- Keeps a pull string and a safety cord at set distances under a thin spring strip that bends at every beat.
- Strip: 0.1 mm thick, curved at 64 mm radius. Here it steps from 8 mm wide to 7 by a shoulder of 1 mm radius. The guide comes on from the narrow end and stops there.
- Datum: the strip's underside. String, 0.38 mm, at 9.5 mm; cord, 0.3 mm, at 5.5.
- Above the strip lies a soft rubber wall, in which up to 1 mm may be recessed.
- String force: up to 1.2 N. It turns by about 7 degrees here at rest and more as the strip bends, which draws the guide away from the strip.
- The strip must stay free to curl.
- Next guides: 13 mm away on either side.
- Fresh water. 40 a year.

Clamping the guide would stiffen the strip just where it should bend. Instead the strip passes through a closed slot 7.2 mm wide and 0.3 high, three times its thickness, and can curl inside. The slot's mouth is shaped to the shoulder, which stops the guide toward the strip's wide end only. At 1.2 N the string also draws it toward the narrow end, with about 0.02 N. Against that it is held by soft silicone adhesive, which fills the slot's play, and by a pocket in the rubber wall that fits round the bridge.

At 7 degrees, 1.2 N of string draws the guide off with about 0.15 N. A 0.8 mm bridge over the strip carries that, so the guide hangs on the steel and not on glue. The bridge is thin enough to lie in the rubber wall.

The body is only 2.4 mm long and narrows from 9.2 mm to 3.6 at its foot. Both eyes are 1 mm across and rounded at 2 mm radius through their whole length, so neither line meets an edge as the angle changes.

I print it in resin with slot and eyes upright, and clear the slot with a feeler before the final cure.

CAD program (CadQuery, mm):

```python
"""Middle guide."""

import math
import cadquery as cq

RIB_T = 0.1
RIB_WIDTHS, SHOULDER_R = (9, 8, 7, 6, 5), 1
GUIDE_OFFSETS = (10.5, 9.5, 7.5)
GUIDE_L = 2.4
GUIDE_TIP_W = 3.6
EYE_D = 1
EYE_ROUND = 2
SLOT_HEIGHT, SLOT_PLAY, BRIDGE_T, COLLAR_WALL = 0.3, 0.1, 0.8, 0.6  # guides and anchor close round the strip
STAY_OFFSETS = (6, 5.5, 5)


class Collar:
    """What a guide or an anchor shares with its rib and with the bell: it is threaded on from the tip until it meets its shoulder."""

    def __init__(self, length, wide, narrow):
        self.length = length
        self.width, self.slot = wide + 2 * COLLAR_WALL, narrow + 2 * SLOT_PLAY
        run = math.sqrt(SHOULDER_R**2 - (SHOULDER_R - (wide - narrow) / 2) ** 2)
        self.shoulder = (-length / 2, wide / 2), (run - length / 2, narrow / 2)


def collar_block(collar, depth, tip_width):
    """A block with a closed slot for the strip, which stays free to curl in it. The origin is the middle of the slot's roof,
    the bridge by which the block hangs on the strip; the string passes along x. The slot's mouth is rounded to fit the shoulder."""
    half, hip, (start, end) = collar.width / 2, -SLOT_HEIGHT - BRIDGE_T, collar.shoulder
    block = (
        cq.Workplane("YZ")
        .polyline([(half, hip), (half, BRIDGE_T), (-half, BRIDGE_T), (-half, hip), (-tip_width / 2, -depth), (tip_width / 2, -depth)])
        .close()
        .extrude(collar.length / 2, both=True)
        .edges("|X and <Z")
        .fillet(tip_width / 3)
    )
    slot = cq.Workplane("XY").rect(collar.length, collar.slot).extrude(-SLOT_HEIGHT)
    slot_mouth = (
        cq.Workplane("XY")
        .moveTo(*start)
        .radiusArc(end, -SHOULDER_R)
        .lineTo(end[0], -end[1])
        .radiusArc((start[0], -start[1]), -SHOULDER_R)
        .close()
        .extrude(-SLOT_HEIGHT)
    )
    return block.cut(slot.union(slot_mouth))


number = 1

half, depths = GUIDE_L / 2, [RIB_T + offsets[number] for offsets in (GUIDE_OFFSETS, STAY_OFFSETS)]
mouth = EYE_D / 2 + EYE_ROUND - math.sqrt(EYE_ROUND**2 - half**2)
collar = Collar(GUIDE_L, RIB_WIDTHS[number], RIB_WIDTHS[number + 1])
guide = collar_block(collar, depths[0] + GUIDE_TIP_W / 2, GUIDE_TIP_W)
for depth in depths:
    eye = (
        cq.Workplane("XY", origin=(0, 0, -depth))
        .moveTo(-half, mouth)
        .threePointArc((0, EYE_D / 2), (half, mouth))
        .lineTo(half, 0)
        .lineTo(-half, 0)
        .close()
        .revolve(360, (0, 0, 0), (1, 0, 0))
    )
    guide = guide.cut(eye)

result = guide
```
